- Job: middle gear of a toy car's gearbox. It slows the drive 4 to 1 at its input, then 1.75 to 1 at its output.
- Runs loose on a 5.4 mm plastic shaft, at about 390 rpm, in grease.
- All teeth: module 0.5, 20 degree pressure angle. Both mating gears turn on one axis, 11.25 mm from the shaft.
- Heights along the shaft, from the housing's seam:
  - driving pinion, 9 teeth, profile shift +0.5: -3.2 to 3.0
  - driven wheel, 28 teeth, profile shift +0.05: 3.1 to 4.6
  - housing's thrust face: -0.8
  - next gear on the shaft: from 5.4 up
  - a crown gear's teeth pass below, up to -1.7
- Torque: 11 mN m when the car's wheel is held.
- Housing is 19.5 mm high inside.
- Yearly need: 100,000.

The ratios fix the teeth: 4 x 9 = 36 on the wheel and 28 / 1.75 = 16 on the pinion. Both are moulded as one acetal piece, which runs on the greased shaft without a bush.

The 36-tooth wheel has a shift of -0.5 against its pinion's +0.5, so that pair keeps the plain 11.25 mm centre distance. It is 18.6 mm across and fits the housing. The 16 and 28 teeth would stand at 11 mm, so the small gear's +0.45 shift, with its mate's +0.05, takes up the difference and thickens its teeth.

The wheel spans -0.7 to 1.3 and stays 1 mm clear of the crown gear. The pinion runs on to 5.3, beyond its mate, so that its end face meets the next gear. This leaves 0.1 mm of end play at each end.

The bore is 5.5 mm, for 0.1 mm of running play, with 0.85 mm of wall under the pinion's teeth. At a held wheel they carry 11 / 4 = 2.8 N over a 1.5 mm face, or about 10 MPa.

The model, in CadQuery:

```python
"""Idler gear."""

from math import acos, cos, degrees, pi, radians, sin, tan
import cadquery as cq

RUN_PLAY = 0.1  # on the diameter of the gears' bearings; three of them in a row open a mesh by 0.15
LEAD_IN = 0.3
MODULE = 0.5
PRESSURE_ANGLE = 20
BACKLASH = 0.05
IDLER_WHEEL = (36, -0.5, 18.6)
IDLER_PINION = (16, 0.45, 9.5)
IDLER_FOOT, IDLER_STEP, IDLER_TOP = -0.7, 1.3, 5.3
SHAFT_D = 5.4


def polar(r, angle):
    return r * cos(radians(angle)), r * sin(radians(angle))


def bore(d, z, depth):
    """A core pin that runs up from z, with a lead-in at its mouth."""
    return (
        cq.Workplane("XZ")
        .polyline([
            (0, z),
            (d / 2 + LEAD_IN, z),
            (d / 2, z + LEAD_IN),
            (d / 2, z + depth),
            (0, z + depth),
        ])
        .close()
        .revolve(360, (0, 0), (0, 1))
    )


def gear_outline(gear, z):
    """Involute teeth at height z, the first of them on +x."""
    teeth, shift, tip_d = gear
    alpha, pitch_r = radians(PRESSURE_ANGLE), MODULE * teeth / 2
    base_r, root_r, tip_r = pitch_r * cos(alpha), pitch_r - MODULE * (1.25 - shift), tip_d / 2
    thickness = MODULE * (pi / 2 + 2 * shift * tan(alpha)) - BACKLASH / 2
    middle_r = (base_r + tip_r) / 2
    pitch = 360 / teeth

    def flank(r, way, angle):
        roll = acos(min(1, base_r / r))
        half = degrees(thickness / (2 * pitch_r) + tan(alpha) - alpha - tan(roll) + roll)
        return polar(r, angle + way * half)

    outline = cq.Workplane("XY", origin=(0, 0, z)).moveTo(*flank(root_r, -1, 0))
    for i in range(teeth):
        angle = i * pitch
        outline = (
            outline
            .lineTo(*flank(base_r, -1, angle))
            .threePointArc(flank(middle_r, -1, angle), flank(tip_r, -1, angle))
            .threePointArc(polar(tip_r, angle), flank(tip_r, 1, angle))
            .threePointArc(flank(middle_r, 1, angle), flank(base_r, 1, angle))
            .lineTo(*flank(root_r, 1, angle))
            .threePointArc(polar(root_r, angle + pitch / 2), flank(root_r, -1, angle + pitch))
        )
    return outline.close()


def teeth_between(gear, foot, top):
    return gear_outline(gear, foot).extrude(top - foot)


def make_idler_gear():
    return (
        teeth_between(IDLER_WHEEL, IDLER_FOOT, IDLER_STEP)
        .union(teeth_between(IDLER_PINION, IDLER_STEP, IDLER_TOP))
        .cut(bore(SHAFT_D + RUN_PLAY, IDLER_FOOT, IDLER_TOP - IDLER_FOOT))
    )


result = make_idler_gear()
```
